A robot's upper arm hangs from a rotating joint. This piece takes the joint's torque and, with a U-shaped channel open to the rear, forms the arm's box.

Datum: the joint's axis on the piece's top face; x forward, y across, depths downward, in mm.

- Joint hub above: four M2.5 screws on a 16 circle at 45 degrees, and two 3 mm dowels at x ±8.
- Backing plate below the top sheet, 51 × 45, with M2.5 threads at x ±20, y ±16.
- Channel: 2 mm walls, outer faces y ±25.25, x −30 to 30, starting 4.5 deep. M3 threads at x −11 and 18, depth 13; M3 clearance holes at x −19, depths 60 and 82.
- Elbow servo inside: x ±20, from depth 97 down.
- Peak torque 8.4 N m; bending about 7 N m.
- 40 a year.

I fold the top and the back of the arm from one sheet, so the joint's load turns the corner without a screwed seam. It is 2 mm 5052-H32 aluminium, laser-cut, folded and powder-coated.

Torque comes in through the dowels: 8.4/0.016 = 525 N each, or 525/(3 × 2) = 88 MPa on the sheet. Their holes are reamed after bending, so that both bear. The bending goes from the hub into the backing plate, whose four screws pass through the top.

Two flanges, 19 mm deep, hang from the top and grip the channel from outside. Their screws end in the channel's threads. Lower down, two flanges on the back lie inside the channel and carry press nuts, so the channel's screws all go in from outside.

The inner flanges end at depth 92. Farther down they would run into the elbow servo, since they reach forward to x −13 and its case begins at x −20.

CAD program (OpenSCAD, mm):

```openscad
/* Upper arm spine. The origin lies on the joint's axis, 99 above the piece's top face; z points up. */

$fn = 96;
eps = 0.01;

FRAME = 2;  // frames
BEND_RADIUS = 2;
FRAME_LIP = 17;
COLLAR_WIDTH = 19;
EDGE = 6;  // a screw from its flange's edge
END = 10;  // a screw from its flange's end
CORNER = 2;  // corner radius
SLIP = 0.02;
CLEAR_2_5 = 2.9;  // clearance holes for M2.5 and M3
CLEAR_3 = 3.4;
CLINCH_3 = 4.2;  // press nut M3: shank
HORN_DOWEL = 3;  // two of them take the torque of an arm servo's horn
HORN_CIRCLE = 16;
SHIM = 0.5;  // a fork is so much wider than what slides into it; a shim, picked to suit, then fills the gap
UPPER_ARM = 248;
UPPER_TOP = -99;
UPPER_X = 30;
UPPER_Y = 25 + SHIM / 2;
TWIST_PLATE = [51, 45];  // under the cap: spreads the arm's moment from the hub

BACK = BEND_RADIUS + FRAME;  // from a sharp outer corner to the end of its bend
CAP_Y = UPPER_Y + FRAME;
BACK_Y = UPPER_Y - FRAME;
BOTTOM = -UPPER_ARM + 25;

COLLAR_START = -UPPER_X + 9;
COLLAR_LENGTH = 2 * UPPER_X - 9 - 2;
SPINE_START = BOTTOM + 32;
SPINE_LENGTH = UPPER_TOP - BOTTOM - 32 - 50;

// A right-angled bend along z, its sharp outer corner on the z axis and its legs towards +x and +y.
module bend(length) {
    step = 90 / 24;
    linear_extrude(length)
        polygon([
            [BACK + eps, 0],
            for (a = [0 : 24]) [BACK, BACK] + BACK * [cos(270 - a * step), sin(270 - a * step)],
            [0, BACK + eps],
            [FRAME, BACK + eps],
            for (a = [0 : 24]) [BACK, BACK] + BEND_RADIUS * [cos(180 + a * step), sin(180 + a * step)],
            [BACK + eps, FRAME]
        ]);
}

// A flange towards +x with its bend and two screw holes.
module lip(length, width, d) {
    bend(length);
    translate([0, FRAME, 0])
        rotate([90, 0, 0])
            linear_extrude(FRAME)
                difference() {
                    hull() {
                        translate([BACK, 0])
                            square([1, length]);
                        for (y = [CORNER, length - CORNER])
                            translate([width - CORNER, y])
                                circle(CORNER);
                    }
                    for (y = [END, length - END])
                        translate([width - EDGE, y])
                            circle(d = d);
                }
}

// A relief where a bend ends in the blank; it runs from the sheet's edge towards +y.
module relief() {
    translate([0, BACK + FRAME / 2])
        circle(d = FRAME);
    translate([-FRAME / 2, -eps])
        square([FRAME, BACK + FRAME / 2 + eps]);
}

module upper_cap() {
    translate([0, 0, UPPER_TOP - FRAME])
        linear_extrude(FRAME)
            difference() {
                translate([BACK - UPPER_X, -CAP_Y])
                    square([2 * UPPER_X - BACK, 2 * CAP_Y]);

                for (side = [0, 1])
                    mirror([0, side, 0])
                        translate([COLLAR_START, -CAP_Y]) {
                            translate([0, -eps])
                                square([2 * UPPER_X, BACK + eps]);
                            translate([-FRAME / 2, 0])
                                relief();
                        }

                // servo horn
                for (a = [45 : 90 : 315])
                    rotate(a)
                        translate([HORN_CIRCLE / 2, 0])
                            circle(d = CLEAR_2_5);
                for (x = [-1, 1])
                    translate([x * HORN_CIRCLE / 2, 0])
                        circle(d = HORN_DOWEL + SLIP);

                // twist plate
                for (x = [-1, 1], y = [-1, 1])
                    translate([x * (TWIST_PLATE[0] - 11) / 2, y * (TWIST_PLATE[1] - 13) / 2])
                        circle(d = CLEAR_2_5);
            }
}

module upper_back() {
    translate([-UPPER_X, 0, 0])
        rotate([90, 0, 90])
            linear_extrude(FRAME)
                difference() {
                    translate([-BACK_Y, BOTTOM])
                        square([2 * BACK_Y, UPPER_TOP - BACK - BOTTOM]);

                    for (side = [0, 1])
                        mirror([side, 0, 0])
                            translate([-BACK_Y, SPINE_START]) {
                                translate([-eps, 0])
                                    square([BACK + eps, SPINE_LENGTH]);
                                for (y = [-FRAME / 2, SPINE_LENGTH + FRAME / 2])
                                    translate([0, y])
                                        rotate(-90)
                                            relief();
                            }
                }
}

module spine() {
    upper_back();
    upper_cap();

    translate([-UPPER_X, -BACK_Y, UPPER_TOP])
        rotate([-90, 0, 0])
            bend(2 * BACK_Y);

    for (side = [0, 1])
        mirror([0, side, 0]) {
            // collar lip
            translate([COLLAR_START, -CAP_Y, UPPER_TOP])
                rotate([0, 90, 0])
                    lip(COLLAR_LENGTH, COLLAR_WIDTH, CLEAR_3);

            // spine lip, with press nuts
            translate([-UPPER_X, -BACK_Y, SPINE_START])
                lip(SPINE_LENGTH, FRAME_LIP, CLINCH_3);
        }
}

spine();
```
